A 9 mm toothed belt runs round an aluminium wheel that has a rim on its lower side only, because its teeth are cut from above. This part keeps the belt from climbing off the top. From the wheel's axis, tooth roots lie at radius 68.9 mm, tips at 71.1 and the belt's back at 72.8. The wheel's upper face has four M3 threads at radius 62 mm, at 10, 100, 190 and 280 degrees. Four posts, 10 mm thick, stand on the same face at radius 60, at 45, 135, 225 and 321 degrees. A fixed sheet lies 6.5 mm above the face. The belt drifts sideways with 10 N at most, at up to one turn in four seconds; damp air surrounds it. Two go into each machine, 400 a year.

The flange only has to stand in the belt's way. Its outer radius of 74 mm rises 1.2 mm above the belt's back, so the belt can't ride over it.

The posts reach out to radius 65, so a plain washer wide enough for the screws would hit them. I make the ring narrow, with a bore radius of 66.5 mm. That clears the posts by 1.5 mm and still rests on 2.4 mm of solid wheel inside the tooth roots. Four lugs, 9 mm wide, reach inward to the threads and lie between the posts.

The load is small, so 1.5 mm of aluminium 5052 is enough. With a 1.65 mm screw head it takes 3.2 of the 6.5 mm available. Ring, lugs and 3.4 mm holes come off the laser in one cut, and tumbling takes the burr off the edge that the belt touches. Anodising protects it from the damp.

The model, in build123d:

```python
"""Wheel flange. The wheel's upper flange, screwed on after the teeth are cut."""

from math import cos, radians, sin
from build123d import *

CLEAR = {3: 3.4, 4: 4.5, 5: 5.5, 6: 6.6, 10: 11.0}  # clearance holes, ISO 273
WHEEL_FLANGE, GUIDE_RING, GUIDE_LUG = (74, 1, 0.6), (66.5, 1.5), (62, 9, 10)  # lower flange: radius, root and rim; upper flange: bore radius and thickness; its lugs: radius, width, first angle
CUT = Mode.SUBTRACT


def polar(r, angle):
    return r * cos(radians(angle)), r * sin(radians(angle))


def circle_of(r, count, start=0):
    return [polar(r, start + 360 * k / count) for k in range(count)]


def across(axis, at):
    """The sketch plane square to an axis: x shows (y, z), y shows (x, z), z shows (x, y)."""
    return {"x": Plane.YZ.offset(at), "y": Plane.XZ.offset(-at), "z": Plane.XY.offset(at)}[axis]


def pins(d, points, axis, start, end, mode=Mode.ADD):
    with Locations(across(axis, (start + end) / 2)):
        with Locations(*points):
            Cylinder(d / 2, abs(end - start), mode=mode)


def holes(d, points, axis, start, end):
    pins(d, points, axis, start, end, CUT)


GUIDE_RING_SCREWS = circle_of(GUIDE_LUG[0], 4, GUIDE_LUG[2])

(bore, t), (r, width, first) = GUIDE_RING, GUIDE_LUG
with BuildPart() as flange:
    with BuildSketch():
        Circle(WHEEL_FLANGE[0])
        Circle(bore, mode=CUT)
        with PolarLocations(r + 3, len(GUIDE_RING_SCREWS), first):
            SlotCenterToCenter(6, width)
    extrude(amount=t)
    holes(CLEAR[3], GUIDE_RING_SCREWS, "z", 0, t)

result = flange.part
```
